Two round motor housings on each gimbal need a lid over their circuit boards. Each housing is 24.2 to 24.4 mm across at its flat rim, with a 22.2 mm bore. Three plugs on the board carry foam pads 1 mm thick, which must be squeezed to 0.7 mm to keep the plugs in; their backs lie 0.7 mm below the rim, all within 9.3 mm of the centre. A slot in the rim, 2.5 mm wide and 0.4 mm deep, lets a blade under the lid for repair. The lid sees dew, propeller wash and -10 to 50 C. With two to a gimbal, the need is 20,000 a year.

The lid's one working duty is to press three soft pads, so a 1 mm disc of moulded PC-ABS is enough. Its underside is flat and level with the rim, which sets the pads' 0.7 mm directly.

The disc is 24.2 mm across, so it does not overhang the narrower housing. A ring on its underside, 22 mm outside and 0.5 mm deep, centres it in the bore with 0.1 mm a side. A 0.3 mm chamfer leads it in. The ring's inside is 20 mm across, which keeps it 0.7 mm clear of the pads.

Outside the ring, a band 1 mm wide lies on the rim and takes peelable adhesive. The outer edge has a 0.7 mm chamfer, which leaves 0.3 mm of straight edge above the blade's slot. The mould parts at the face that lies on the rim.

CAD program (build123d, mm):

```python
"""End cap. Closes a motor housing; z = 0 lies on the housing's rim, and the ring points to -z."""

from build123d import *

DRUM_R = 12.2  # outside of the wider housing
WALL = 1.1
ROOM_R = DRUM_R - WALL
EDGE = 0.7  # chamfer of the outer edge
LEAD_IN = 0.3
PLAY = 0.1
COVER_T = 1
CAP_LIP = 0.5


def outline(points, plane=Plane.XZ):
    with BuildSketch(plane) as sketch:
        Polygon(*points, align=None)
    return sketch.sketch


rim, lip_r = DRUM_R - PLAY, ROOM_R - PLAY
with BuildPart() as cap:
    revolve(outline([(0, 0), (lip_r - COVER_T, 0), (lip_r - COVER_T, -CAP_LIP), (lip_r - LEAD_IN, -CAP_LIP), (lip_r, LEAD_IN - CAP_LIP), (lip_r, 0),
                     (rim, 0), (rim, COVER_T - EDGE), (rim - EDGE, COVER_T), (0, COVER_T)]), Axis.Z)

result = cap.part
```
